When a blade server's release lever is unlatched, this spring must tip it forward so that fingers can get behind it. Measured from the lever's pivot with the lever shut, it pushes forward on a 2.6 mm peg of the lever, 5.55 mm ahead and 10 mm up, and rests against a fixed 4.2 mm pin, 11 mm behind and 10.5 mm up; it sits round a 7 mm hub, in a pocket of 10 mm diameter, between faces 1.85 mm apart. The lever swings 55° forward; the spring must give at least 5 N·mm when shut and still press when open, in dry indoor air, and 100,000 are needed a year.

A torsion coil round the hub needs no room beyond the pocket, apart from its two legs. It is bent from 0.5 mm stainless spring wire, with a mean diameter of 8 mm when the lever is shut, which leaves 0.25 mm round the hub.

The 1.85 mm between the faces sets the number of turns. With the lever shut, about 2.4 turns at 0.52 mm pitch take 1.8 mm, and one more would not fit.

Shutting the lever winds the coil tighter, so it is tightest on the hub with the lever shut. At 55° open it grows to about 9 mm outside, still inside the pocket.

The legs are tangents, 12 mm to the peg and 15 mm to the pin, and run past both contacts. They stand about 22° apart when shut and 77° when open, so the free angle must be wider than 77° to keep some push. The swing alone adds E·I/L × 0.96 rad = about 8 N·mm, at some 660 MPa in the wire, which hard spring wire stands.

The model shows the spring free, which is the shape to bend: bent as it stands when shut, it would give nothing there, where 5 N·mm are needed. The free legs are 100° apart, and the coil has 2.2 turns of 8.8 mm mean diameter, which wind down to 8 mm. Bent at 8 mm, it would wind down to 7.3 mm, or 6.8 mm inside, and bind on the 7 mm hub. The free pitch is 0.57 mm, so that the turns still clear each other when wound. The spring gives about 3 N·mm when open and 11 N·mm when shut, at some 940 MPa, which hard spring wire still stands.

The model, in CadQuery:

```python
"""Lever spring, free, as it is bent. Origin on the coil's axis; with the peg's leg as it stands when shut, x: ahead, y: down, z: along the pivot."""

from math import asin, atan2, cos, degrees, hypot, radians, sin
import cadquery as cq

CLINCH_HOLE = 4.2
PIVOT = (17, 9.5)
STOP_PIN = (28, 20)
COIL_R = 4
COIL_WIRE = 0.5
COIL_PITCH = 0.52
COIL_LEGS = (12, 15)
PIN_Y, PIN_RISE = STOP_PIN[0] - PIVOT[0], STOP_PIN[1] - PIVOT[1]
COIL_V = degrees(atan2(PIN_Y, PIN_RISE) - asin((COIL_R + (CLINCH_HOLE + COIL_WIRE) / 2) / hypot(PIN_Y, PIN_RISE)))  # between the legs
COIL_TURN = round(900 - COIL_V, 1)  # with the lever shut, as are the coil's radius and pitch above
FREE_V = 100  # between the free legs
FREE_TURN = 900 - FREE_V
FREE_R = COIL_R * COIL_TURN / FREE_TURN  # the same wire in fewer turns


def lever_spring_path():
    """One leg for the lever's peg, the coil, the other leg for the stop pin"""
    turn = radians(FREE_TURN)
    rise = COIL_PITCH * COIL_TURN / 360  # as when shut, so that the wound turns clear each other
    points = [
        cq.Vector(FREE_R * cos(turn * k / 40), FREE_R * sin(turn * k / 40), rise * k / 40)
        for k in range(41)
    ]
    start, end = cq.Vector(0, 1, 0), cq.Vector(-sin(turn), cos(turn), 0)
    coil = cq.Edge.makeSpline(points, tangents=[start, end], scale=False)
    return cq.Wire.assembleEdges([
        cq.Edge.makeLine(points[0] - start * COIL_LEGS[0], points[0]),
        coil,
        cq.Edge.makeLine(points[-1], points[-1] + end * COIL_LEGS[1]),
    ])


result = (
    cq.Workplane("ZX", origin=(FREE_R, -COIL_LEGS[0], 0))
    .circle(COIL_WIRE / 2)
    .sweep(lever_spring_path(), transition="transformed")
)
```
